A belly hatch closes a drone's electronics bay from below and has to keep out spray, with little force, after many openings. The opening in the flat floor is 132 mm across, with its corners cut off 71 mm from the centre and the eight corners that this leaves rounded to 6 mm; a rubber trim covers the floor for 3.5 mm outside the opening's edge, and eight 7 mm stop bosses on the hatch's rim, centred 14 mm outside that edge, hold rim and floor 2 mm apart. The seal must lie between trim and bosses and stay on the hatch when it comes down; 1,200 a year.

Trim and bosses leave a track from 3.5 to 10.5 mm outside the opening. The gasket takes 4.5 to 10 mm of it, a band 5.5 mm wide that follows the opening with its cut corners and has no joint.

Closed-cell sponge, 3 mm thick, is squeezed to 2 mm by the bosses. A third of its height takes up unevenness in rim and floor, and the bosses prevent overtightening. At about 50 kPa on 2,740 mm² it pushes back with some 140 N, or 17 N for each of eight screws, which a thin plastic rim can bear. Solid rubber would need far more force for the same squeeze.

It is cut from self-adhesive sheet on a steel-rule die, and its backing sticks it to the hatch.

The model, in OpenSCAD:

```openscad
// Hatch gasket.

$fn = 96;

plate_r = 6;
bay_half = 66;  // the opening in the floor: half its width,
bay_corner_u = 71;  // and from its centre to each cut corner
gasket_from = 4.5;  // closed-cell sponge, some 50 kPa as squeezed: 140 N in all
gasket_to = 10;
gasket_t = 3;

function polar(radius, angle, origin = [0, 0]) =
    origin + radius * [cos(angle), sin(angle)];

// Corners of a square whose own corners are cut off square to its diagonals.
function cut_square(half, corner_u) =
    let (short = corner_u / cos(45) - half)
    [for (turn = [0, 90, 180, 270], ab = [[half, short], [short, half]])
        polar(ab[1], turn + 90, polar(ab[0], turn))];

module rounded(points, radius) {
    offset(r = radius)
        offset(delta = -radius)
            polygon(points);
}

// The opening in the floor, grown by `out`.
module bay_plan(out = 0) {
    rounded(cut_square(bay_half + out, bay_corner_u + out), plate_r + out);
}

module gasket() {
    linear_extrude(height = gasket_t)
        difference() {
            bay_plan(gasket_to);
            bay_plan(gasket_from);
        }
}

gasket();
```
